Frame of an office chair caster, which holds a fixed axle and turns about an upright steel stem. Positions are from the axle's centre.

- Axle: 7.75 mm across, with a central knurl 12 mm long and 8.3 mm over its crests. It must not turn.
- Two 60 mm wheels: rims start 10.5 mm to each side, 12 mm hubs at 7.5 mm.
- Stem: 17.5 mm behind the axle; 8.75 mm across from 7.2 to 26.7 mm up, 9.75 mm from 28.2 mm, collar at 36 mm.
- Thrust ball under the stem: 7 mm, centred 4.5 mm up.
- Spring ring on the stem: 0.8 mm wire, 9.5 mm free, closing to 8.8 mm, centred 12.6 mm up. The groove flank below it slopes 40 degrees to the axis. It must hold the body when lifted.
- Load: 400 N, at times on one wheel.
- Black, closed above against hair, no seam across the visible face.
- 500,000 a year.

The load has to cross from the ball to an axle 17.5 mm away, in a part that is seen from above. I mould it in PA6, which also serves as the stem's bearing. The mould opens along the stem, so no seam crosses the outer band; slides form the side pockets and axle bore.

The band is 19 mm wide, 1 mm clear of each wheel. Inside it, a 3 mm web and 2 mm ribs tie socket and band to the axle boss. That boss is 14.6 mm long and stops each hub after 0.2 mm. Its 8 mm bore lets the journals through and grips the knurl.

The stem runs in seats of 10 and 9 mm, with 0.25 mm of play at their narrow ends. The ball sits in a dome with nearly 4 mm of nylon round it. Above the ring's 9.5 mm recess, a bead narrows the bore to 9 mm. Its back slopes at 45 degrees, steeper than the groove's flank, so a pull wedges the ring outward.

The model, in FreeCAD:

```python
"""Body. The axle lies on z, the web on z = 0; the floor side is toward -x."""

import FreeCAD as App
import Part
from FreeCAD import Vector
from math import radians, sin, tan

DRAFT = 1
BORE_DRAFT = 0.6
SLOPE, BORE_SLOPE = tan(radians(DRAFT)), tan(radians(BORE_DRAFT))
PLAY = 0.25  # on the diameter of the running fits, at a bore's narrow end; tolerances and zinc leave 0.2 at least
RIB_LAP = 1
HUB_PROUD = 3
AXLE_BORE = 8
BEAD_LAND = 0.6
BEAD_LEAD = 1.5
ROOT_R, MOUTH = 0.8, 0.5  # inside corners, and the chamfer of each bore
BAND_D, BAND_W, BAND_T, BAND_EDGE_R = 60.5, 19, 2.5, 1
WHEEL_GAP = 1
OFFSET = 17.5
BOSS_D, BOSS_TOP, BOSS_BLEND_R, BOSS_EDGE_R = 17.6, 34, 1.5, 0.3
LIP_D, LIP_H, LIP_R = 13, 1.2, 0.4
WEB_T, RIB_T, RIB_W, RIB_ANGLES = 3, 2, 14, (-45, 0, 45)  # the first rib ties the axle boss to the stem socket
AXLE_BOSS_D, END_PLAY = 14, 0.2
SOCKET_D, BALL_AT = 15, 4.5  # the socket ends in a dome about the ball's centre
UPPER_BORE, LOWER_BORE, UPPER_SEAT_L = 10, 9, 7  # the swivel's two seats
RECESS_H, RECESS_W = 0.25, 0.8  # takes the retaining ring
BALL_D, BALL_PLAY, BALL_PROUD, CUP_H = 7, 0.1, 1.8, 0.8  # the ball stands in a cup in the stem's tip
KEEP_GROOVE_D = 7.2
KEEP_LAND = 4.5
KEEP_RAMP = 40  # flatter than the recess's 45 degree back, so that a pull wedges the ring outward and locks it
RIM_AT = BAND_W / 2 + WHEEL_GAP
AXLE_BOSS_L = 2 * (RIM_AT - HUB_PROUD - END_PLAY)
SOCKET_FLOOR = BALL_AT - BALL_D / 2
TIP_AT = SOCKET_FLOOR + BALL_D - CUP_H
CUP_R = (BALL_D + BALL_PLAY) / 2
LIP_TOP = BOSS_TOP + LIP_H
TIP_D = LOWER_BORE - PLAY
KEEP_RAMP_L = (TIP_D - KEEP_GROOVE_D) / 2 / tan(radians(KEEP_RAMP))
KEEP_AT = KEEP_LAND + KEEP_RAMP_L
KEEP_RING_D = LOWER_BORE + 2 * RECESS_H
RECESS_AT = TIP_AT + KEEP_AT - RECESS_W / 2
KEEP_BEAD_AT = RECESS_AT + RECESS_W + RECESS_H
X, Y, Z = Vector(1, 0, 0), Vector(0, 1, 0), Vector(0, 0, 1)
ORIGIN, STEM_ORIGIN = Vector(0, 0, 0), Vector(0, -OFFSET, 0)


def make_section(points, x_dir, y_dir, origin=ORIGIN):
    """Makes a face with these corners; a point's third number is the radius of its corner."""
    corners = [origin + x_dir * point[0] + y_dir * point[1] for point in points]
    starts, middles, ends = [], [], []
    for i, point in enumerate(points):
        corner = corners[i]
        if len(point) == 2:
            starts.append(corner)
            middles.append(None)
            ends.append(corner)
            continue
        radius = point[2]
        back = (corners[i - 1] - corner).normalize()
        ahead = (corners[(i + 1) % len(corners)] - corner).normalize()
        half_angle = back.getAngle(ahead) / 2
        reach = radius / tan(half_angle)
        starts.append(corner + back * reach)
        middles.append(corner + (back + ahead).normalize() * (radius / sin(half_angle) - radius))
        ends.append(corner + ahead * reach)

    edges = []
    for i, middle in enumerate(middles):
        if middle is not None:
            edges.append(Part.Arc(starts[i], middle, ends[i]).toShape())
        following = starts[(i + 1) % len(starts)]
        if (following - ends[i]).Length > 1e-6:  # an arc may reach the next corner
            edges.append(Part.LineSegment(ends[i], following).toShape())
    return Part.Face(Part.Wire(edges))


r, half, web = BAND_D / 2, BAND_W / 2, WEB_T / 2
inner, lean = r - BAND_T, half * SLOPE
foot = web - ROOT_R / 8  # a rib's root radius runs out in the web
boss_end = AXLE_BOSS_L / 2
boss_face = AXLE_BOSS_D / 2 - boss_end * SLOPE
bore_floor = SOCKET_FLOOR + BALL_D - BALL_PROUD
upper, lower = UPPER_BORE / 2, LOWER_BORE / 2
upper_wide, lower_wide = upper + UPPER_SEAT_L * BORE_SLOPE, lower + (RECESS_AT - bore_floor) * BORE_SLOPE

# Stem boss, outside the band
section = make_section([
    (TIP_AT, 0), (BOSS_TOP, 0), (BOSS_TOP, BOSS_D / 2, BOSS_EDGE_R),
    (TIP_AT, BOSS_D / 2 + (BOSS_TOP - TIP_AT) * SLOPE),
], X, Y, STEM_ORIGIN)
body = section.revolve(STEM_ORIGIN, X, 360)
body = body.cut(Part.makeCylinder(r - BAND_T / 2, BAND_W, Vector(0, 0, -half)))

# Band, with the web inside it
section = make_section([
    (0, -web), (inner, -web, ROOT_R), (inner + lean, -half), (r, -half, BAND_EDGE_R),
    (r, half, BAND_EDGE_R), (inner + lean, half), (inner, web, ROOT_R), (0, web),
], Y, Z)
body = body.fuse(section.revolve(ORIGIN, Z, 360))

# The boss blends into the band
seam = [edge for edge in body.Edges if isinstance(edge.Curve, Part.BSplineCurve)]
body = body.makeFillet(BOSS_BLEND_R, seam)

# Ribs from the axle boss to the band; those on the floor side are halved next
for angle in (-90, *RIB_ANGLES, 90):
    root = RIB_T / 2 if angle in RIB_ANGLES else RIB_T
    tip, toe = root - (RIB_W / 2 - foot) * SLOPE, root + RIB_LAP
    section = make_section([
        (toe, -foot), (toe, foot), (root, foot, ROOT_R), (tip, RIB_W / 2),
        (-tip, RIB_W / 2), (-root, foot, ROOT_R), (-toe, foot),
        (-toe, -foot), (-root, -foot, ROOT_R), (-tip, -RIB_W / 2),
        (tip, -RIB_W / 2), (root, -foot, ROOT_R),
    ], Y, Z)
    rib = section.extrude(X * (r - BAND_T / 2))
    body = body.fuse(rib.rotated(ORIGIN, Z, angle))

# The floor side is open from the axle's level
body = body.common(Part.makeBox(2 * BAND_D, 2 * BAND_D, 2 * BAND_W, Vector(0, -BAND_D, -BAND_W)))

# Stem socket, its dome and the lip round its mouth
socket = make_section([
    (BALL_AT - SOCKET_D / 2, 0),
    (LIP_TOP, 0),
    (LIP_TOP, LIP_D / 2, LIP_R),
    (BOSS_TOP, LIP_D / 2),
    (BOSS_TOP, SOCKET_D / 2),
    (BALL_AT - SOCKET_D / 2, SOCKET_D / 2, SOCKET_D / 2),
], X, Y, STEM_ORIGIN).revolve(STEM_ORIGIN, X, 360)
body = body.fuse(socket)

# Axle boss
axle_boss = make_section([
    (0, -boss_end), (0, boss_end), (-boss_face, boss_end), (-AXLE_BOSS_D / 2, 0), (-boss_face, -boss_end),
], X, Z).revolve(ORIGIN, Z, 360)
body = body.fuse(axle_boss)

# Axle bore
axle_bore = make_section([
    (0, -boss_end), (AXLE_BORE / 2 + MOUTH, -boss_end), (AXLE_BORE / 2, -boss_end + MOUTH),
    (AXLE_BORE / 2, boss_end - MOUTH), (AXLE_BORE / 2 + MOUTH, boss_end), (0, boss_end),
], X, Z).revolve(ORIGIN, Z, 360)
body = body.cut(axle_bore)

# Stem bore: upper seat, relief, bead, the ring's recess, lower seat and the ball's seat
stem_bore = make_section([
    (SOCKET_FLOOR, 0),
    (LIP_TOP, 0),
    (LIP_TOP, upper_wide + MOUTH),
    (LIP_TOP - MOUTH, upper_wide),
    (LIP_TOP - MOUTH - UPPER_SEAT_L, upper),
    (KEEP_BEAD_AT + BEAD_LAND + BEAD_LEAD, KEEP_RING_D / 2),
    (KEEP_BEAD_AT + BEAD_LAND, lower),
    (KEEP_BEAD_AT, lower),
    (RECESS_AT + RECESS_W, KEEP_RING_D / 2),
    (RECESS_AT, KEEP_RING_D / 2),
    (RECESS_AT - RECESS_H, lower_wide),
    (bore_floor, lower),
    (bore_floor, CUP_R),
    (SOCKET_FLOOR, CUP_R, CUP_R),
], X, Y, STEM_ORIGIN).revolve(STEM_ORIGIN, X, 360)
body = body.cut(stem_bore)

result = body.removeSplitter()
Part.show(result)
```
